Please design the shaft that carries the magnet ring of a small brushless motor and drives a belt pulley. Measure everything from the pulley's free end.

- Pulley: 0 to 15 mm, bore 8, with a keyway for a 2 x 2 x 14 key.
- Loose spacer: 15 to 18, bore 8.1.
- Front bearing 698 (8 x 19 x 6): 18 to 24. It locates the shaft.
- Magnet ring: 24.5 to 38.5, bore 40, outside 49.8, running in a 51 mm stator.
- Rear bearing 688 (8 x 16 x 5): 44.5 to 49.5, free to slide in its housing.

An angle sensor beyond the rear end reads a round magnet, 6 x 2.5, on the shaft's axis. Peak torque is 2.0 N m, and the belt then pulls sideways with 220 N at 7.5 mm. Speed is 2,000 rpm. The wearer carries the motor on the thigh, so grams count. Five a year.

Shaft and rotor hub can be one piece, which keeps the magnet ring true to both bearings without a joint. I turn it from 7075 and mill the key's bed.

The belt bends the 8 mm journal most at the front bearing. Taken to that bearing's middle, 220 N x 13.5 mm gives 59 MPa, which 7075 carries easily, so steel would only add weight.

The hub is 39.96 mm across, which leaves 0.04 for adhesive in the ring's bore. A 43 mm collar, 1.5 thick, stops the ring at its rear end. Six 9 mm holes on a 13 mm radius lighten the hub and leave 2.5 mm of rim under the ring.

The journals are 8.008 mm for a light press in the bearings. The pulley's seat is 7.98, so pulley and spacer slide on. It starts 0.2 mm inside the pulley's end, so that an M3 screw in the shaft clamps the pulley and not the shaft. A 6.05 mm pocket in the rear end takes the sensor's magnet.

CAD program (FreeCAD, mm):

```python
"""Rotor shaft, along z. The pulley's free end lies at z = 6, so every level here is 6 mm more than in the brief."""

import math
import FreeCAD as App
import Part
from FreeCAD import Vector

PITCH = {2.5: 0.45, 3: 0.5, 4: 0.7, 5: 0.8}
B698 = (8, 19, 6)
B688 = (8, 16, 5)
TIGHT = 0.008
LEAD_IN = 0.3
MAGNET_D, MAGNET_H = 6, 2.5  # for the angle sensor, magnetised across the diameter
MOTOR_KEY = (2, 14, 1.2, 1)
PLATE = 6  # thickness of the plate that carries the motor
UPPER_Z = (7, 20, 21)  # the pulley at the belt's other end: teeth from, teeth to, flange to
BELT_1_Z = (UPPER_Z[0] + UPPER_Z[1]) / 2
BASE_Z = (PLATE, 23, 30)
HOUSING_END = (50.5, 57.5)
STATOR_Z = (32.5, 42.5)
ROTOR_BORE = 40
ROTOR_HOLE = 9
ROTOR_HOLE_R = 13
MOTOR_PULLEY = (22, 1, 13)  # flange diameter and thickness, face


def polar(r, angle, about=(0, 0)):
    return about[0] + r * math.cos(math.radians(angle)), about[1] + r * math.sin(math.radians(angle))


def circle_of(r, count, first=0, about=(0, 0)):
    return [polar(r, first + 360 * k / count, about) for k in range(count)]


def key_seat(d, key, z):
    """The outline of a key's bed in a shaft, on +x."""
    x, r, h = d / 2 - key[2], key[0] / 2, (key[1] - key[0]) / 2
    a, b = Vector(x, -r, z - h), Vector(x, -r, z + h)
    c, e = Vector(x, r, z + h), Vector(x, r, z - h)
    return Part.Face(Part.Wire([
        Part.LineSegment(a, b).toShape(),
        Part.Arc(b, Vector(x, 0, z + h + r), c).toShape(),
        Part.LineSegment(c, e).toShape(),
        Part.Arc(e, Vector(x, 0, z - h - r), a).toShape(),
    ]))


def broken(profile):
    """A profile of (r, z), where a third number is the chamfer of that corner."""
    points = []
    for k, (r, z, *size) in enumerate(profile):
        for other in (profile[k - 1], profile[(k + 1) % len(profile)]) if size else [None]:
            share = size[0] / math.hypot(other[0] - r, other[1] - z) if size else 0
            points.append((r + (other[0] - r) * share, z + (other[1] - z) * share) if size else (r, z))
    return points


def turned(profile):
    points = [Vector(r, 0, z) for r, z in broken(profile)]
    face = Part.Face(Part.makePolygon(points + points[:1]))
    return face.revolve(Vector(0, 0, 0), Vector(0, 0, 1), 360)


def drills(places, d, top, depth):
    """Holes down from the level top (up, if depth is negative)."""
    return [Part.makeCylinder(d / 2, abs(depth), Vector(x, y, top), Vector(0, 0, -depth)) for x, y in places]


def tapped(places, m, top, depth):
    """Blind tapped holes: the thread, and the tap drill that runs on beyond it."""
    way, core = -math.copysign(1, depth), (m - PITCH[m]) / 2
    floor = top - depth + way * 2 * PITCH[m]
    one = turned([(0, top), (m / 2, top), (m / 2, top - depth), (core, top - depth), (core, floor), (0, floor + way * 0.6 * core)])
    return [one.translated(Vector(x, y, 0)) for x, y in places]


FRONT_BEARING_Z, REAR_BEARING_Z = BASE_Z[2] - B698[2], HOUSING_END[0]
MOTOR_PULLEY_Z = [BELT_1_Z + side * (MOTOR_PULLEY[2] / 2 + MOTOR_PULLEY[1]) for side in (-1, 1)]
ROTOR_Z = (STATOR_Z[0] - 2, STATOR_Z[1] + 2)
SHAFT_END = REAR_BEARING_Z + B688[2]
JOURNAL = (B698[0] + TIGHT) / 2
SHAFT_START, MOTOR_KEY_Z, PULLEY_THREAD = MOTOR_PULLEY_Z[0] + 0.2, MOTOR_PULLEY_Z[1] - MOTOR_KEY[1] / 2, 10  # the end screw clamps the pulley against its spacer
ROTOR_SHAFT = [(0, SHAFT_START), (3.99, SHAFT_START, LEAD_IN), (3.99, FRONT_BEARING_Z - 1), (JOURNAL, FRONT_BEARING_Z - 0.5), (JOURNAL, BASE_Z[2]), (5.5, BASE_Z[2]), (5.5, ROTOR_Z[0] + 1),
               ((ROTOR_BORE - 0.04) / 2, ROTOR_Z[0] + 1, 0.5), ((ROTOR_BORE - 0.04) / 2, ROTOR_Z[1]), (ROTOR_BORE / 2 + 1.5, ROTOR_Z[1]), (ROTOR_BORE / 2 + 1.5, ROTOR_Z[1] + 1.5, LEAD_IN),
               (5.2, ROTOR_Z[1] + 1.5), (5.2, REAR_BEARING_Z), (JOURNAL, REAR_BEARING_Z), (JOURNAL, SHAFT_END, LEAD_IN), (0, SHAFT_END)]
ROTOR_HOLES = circle_of(ROTOR_HOLE_R, 6)
MAGNET_SEAT = MAGNET_D + 0.05

shaft = turned(ROTOR_SHAFT)
shaft = shaft.cut(drills([(0, 0)], MAGNET_SEAT, SHAFT_END, MAGNET_H) + drills(ROTOR_HOLES, ROTOR_HOLE, ROTOR_Z[0], -20))
shaft = shaft.cut(tapped([(0, 0)], 3, SHAFT_START, -PULLEY_THREAD))
shaft = shaft.cut(key_seat(B698[0], MOTOR_KEY, MOTOR_KEY_Z).extrude(Vector(MOTOR_KEY[0], 0, 0)))

result = shaft
Part.show(result)
```
